A humanoid of 2.6 kg walks on smooth classroom floors on hard plastic soles. Each sole needs a grip layer, and one design should serve both feet: 6,000 a year.

Datum: under the ankle; x forward, y outward.

- The sole's outline has the corners (77, −29), (75, 33), (−28, 55), (−58, 39) and (−58, −29.5), with radii of 10, 16, 22, 10 and 10 mm. The right foot mirrors it.
- The sole's lower edge is rounded; its flat begins 1.2 mm inside that outline.
- Six screws, with heads 4.2 mm across, are driven from below at (52, −17), (52, 21), (−38, −20.5), (−33, 40), (−22.4, 11) and (−22.4, 20). A dealer must reach them with the layer in place.
- The sole's underside is 1 mm above the floor.
- At times the robot stands on one foot.

A flat layer of even thickness is a sheet part. Rubber sheet, 1 mm thick, is cut with a steel-rule die in one stroke; a rubber mould would add cost and give nothing more.

The pad follows the sole's outline 3 mm inside it. That keeps its edge about 1.8 mm in from where the sole's rounding starts, so the edge lies on the flat and isn't peeled up when the foot scuffs. Nearly the whole sole still carries, which matters on one foot: 25 N over some 85 cm² is a light pressure, and the wide base helps to keep the robot from tipping.

Six 5 mm holes lie over the screws. They pass the heads as well as the driver, so the shoe can be opened without tearing off the pad.

Both faces are alike. Turned over, the pad fits the other foot, so one die and one stock item are enough. It is glued on.

The model, in build123d:

```python
"""Sole pad."""

import functools
import math
from build123d import *

ROLL_Z = 15
HORN_FACE = 20
SIDE_SCREWS = (11, 20)
SIDE_SCREW_Z = 12.6
SIDE_FACE = 10.9
ANKLE_HALF = 15
FOOT_PLAN = [(77, -29, 10), (75, 33, 16), (-28, 55, 22), (-58, 39, 10), (-58, -29.5, 10)]  # with the legs upright, 5 mm stay between the soles
PAD_T = 1
PAD_INSET = 3
PAD_HOLE_D = 5
FOOT_SCREWS = [(52, -17), (52, 21), (-38, -20.5), (-33, 40)]
X = Vector(1, 0, 0)
Y = Vector(0, 1, 0)


def outline(corners, z=0.0, inset=0.0):
    """A closed line at height z through corners (x, y) or (x, y, radius), set in by inset."""
    points = [Vector(c[0], c[1], z) for c in corners]
    way = math.copysign(1, sum(a.cross(b).Z for a, b in zip(points, points[1:] + points[:1])))
    bends = []
    for k, corner in enumerate(corners):
        into, out = (points[k] - points[k - 1]).normalized(), (points[(k + 1) % len(points)] - points[k]).normalized()
        turn = math.atan2(into.cross(out).Z, into.dot(out))
        tip = points[k] + Vector(0, 0, way).cross(into + out) * inset / (1 + into.dot(out))
        if len(corner) > 2 and corner[2]:
            radius = max(corner[2] - inset * way * math.copysign(1, turn), 0.3)
            reach = radius * math.tan(abs(turn) / 2)
            bends.append((tip - into * reach, tip + (out - into).normalized() * radius * (1 / math.cos(turn / 2) - 1), tip + out * reach))
        else:
            bends.append((tip,))
    edges = []
    for bend, after in zip(bends, bends[1:] + bends[:1]):
        edges += [Edge.make_three_point_arc(*bend)] if len(bend) > 1 else []
        edges.append(Edge.make_line(bend[-1], after[0]))
    return Wire(edges)


def prism(corners, z0, z1, inset=0.0, draft=0.0):
    """The outline drawn from z0 to z1, narrowing that way by the draft."""
    if not draft:
        return Solid.extrude(Face(outline(corners, z0, inset)), (0, 0, z1 - z0))
    lean = abs(z1 - z0) * math.tan(math.radians(draft))
    return Solid.make_loft([outline(corners, z0, inset), outline(corners, z1, inset + lean)], ruled=True)


def side_spots(place):
    """Where a link is screwed to the flank of that motor, and the height of the flank."""
    return [(place * Pos(x, 0, SIDE_SCREW_Z)).position for x in SIDE_SCREWS], place.position.Z - SIDE_FACE


def frame(origin, x_dir, z_dir):
    return Location(Plane(origin, x_dir, z_dir))


FOOT_SERVO = frame((-ANKLE_HALF - HORN_FACE, 0, ROLL_Z), Y, X)
PAD_HOLES = [*FOOT_SCREWS, *(tuple(at)[:2] for at in side_spots(FOOT_SERVO)[0])]


@functools.cache
def make_sole_pad():
    """Every screw under it stays within reach."""
    with BuildPart() as pad:
        add(prism(FOOT_PLAN, 0, PAD_T, PAD_INSET))
        with Locations(*PAD_HOLES):
            Hole(PAD_HOLE_D / 2)
    return pad.part


result = make_sole_pad()
```
